Seven cables and hoses, 3 to 6 mm thick, pass down through the hollow reducer of a robot's swing joint and twist by 135° each way. They need a guard against the reducer's input, which spins round them at up to 1,050 rpm, and the grease must stay out of their way. Heights count down from the top face of the reducer's output, whose bore is 34 mm, as is the input's. The guard turns with that output. A cover plate screwed on above leaves a recess 44.4 mm wide and 3.2 mm high. Between 75.5 and 82.5 mm down, a fixed lip seal for a 30 mm shaft closes the grease room. The plate that holds the seal ends at 90 mm. Yearly need: 200.

A lip seal wants a round, smooth steel surface, so this is a tube turned from C45 bar, 30 mm outside. Its 26 mm bore leaves the seven lines filling about 30 % of the area, so they can twist freely. The wall is 2 mm, and the spinning input clears it by 2 mm all round.

At the top a 44 mm flange, 3 mm thick, lies in the recess with 0.2 mm of height to spare, so the tube cannot climb or drop and needs no screws. Below it, a collar of 33.9 mm centres the tube in the output's bore.

A groove in the collar takes a 2.5 mm O-ring. Bore and groove leave it 2 mm, a squeeze of 20 %, which seals the grease in and drags the tube round with the output.

The tube is 97 mm long under its flange and ends 7 mm below the plate, so the cables never rub on the plate's edge. The top mouth is flared, and the lower end is tapered to enter the seal's lip. This taper runs from 27.5 to 30 mm over a length of 4 mm. A start at 29 mm would be 1.5 mm too wide: the lip could fold under as the tube comes down, and then leak. The bore's lower edge has a smooth round of 0.5 mm, as the twisting cables would chafe on a square one. The round fits in the 0.75 mm of wall that the taper leaves at the tip.

The part in build123d (millimetres):

```python
"""Cable tube."""

from build123d import *

CUT = Mode.SUBTRACT
LEAD_IN = 0.5
REDUCER_BORE = 34
TUBE_D, TUBE_BORE, TUBE_L, TUBE_FLANGE, TUBE_FLANGE_T = 30, 26, 97, 44, 3
TUBE_PILOT = REDUCER_BORE - 0.1
TUBE_PILOT_L = 8
TUBE_GROOVE = (-5.4, -2)
TUBE_TIP, TUBE_TAPER_L, TUBE_ROUND = 27.5, 4, 0.5  # the lower end slips into the seal's lip, and its bore is rounded for the cables


def turned(points, mode=Mode.ADD):
    """A body of revolution about z, from (diameter, height) corners."""
    with BuildSketch(Plane.XZ) as section:
        Polygon(*[(d / 2, z) for d, z in points], align=None)
    revolve(section.sketch, Axis.Z, mode=mode)


def rectangle(xs, ys):
    return [(xs[0], ys[0]), (xs[1], ys[0]), (xs[1], ys[1]), (xs[0], ys[1])]


def tube_section():
    c = LEAD_IN
    return [(TUBE_BORE, -TUBE_L), (TUBE_TIP, -TUBE_L), (TUBE_D, TUBE_TAPER_L - TUBE_L), (TUBE_D, -TUBE_PILOT_L), (TUBE_PILOT - 2 * c, -TUBE_PILOT_L),
            (TUBE_PILOT, c - TUBE_PILOT_L), (TUBE_PILOT, 0), (TUBE_FLANGE, 0), (TUBE_FLANGE, TUBE_FLANGE_T), (TUBE_BORE + 4, TUBE_FLANGE_T),
            (TUBE_BORE, TUBE_FLANGE_T - 2)]


with BuildPart() as part:
    turned(tube_section())
    turned(rectangle((TUBE_D, TUBE_FLANGE), TUBE_GROOVE), CUT)
    fillet(part.edges().filter_by(GeomType.CIRCLE).group_by(Axis.Z)[0].sort_by(SortBy.RADIUS)[0], TUBE_ROUND)

result = part.part
```
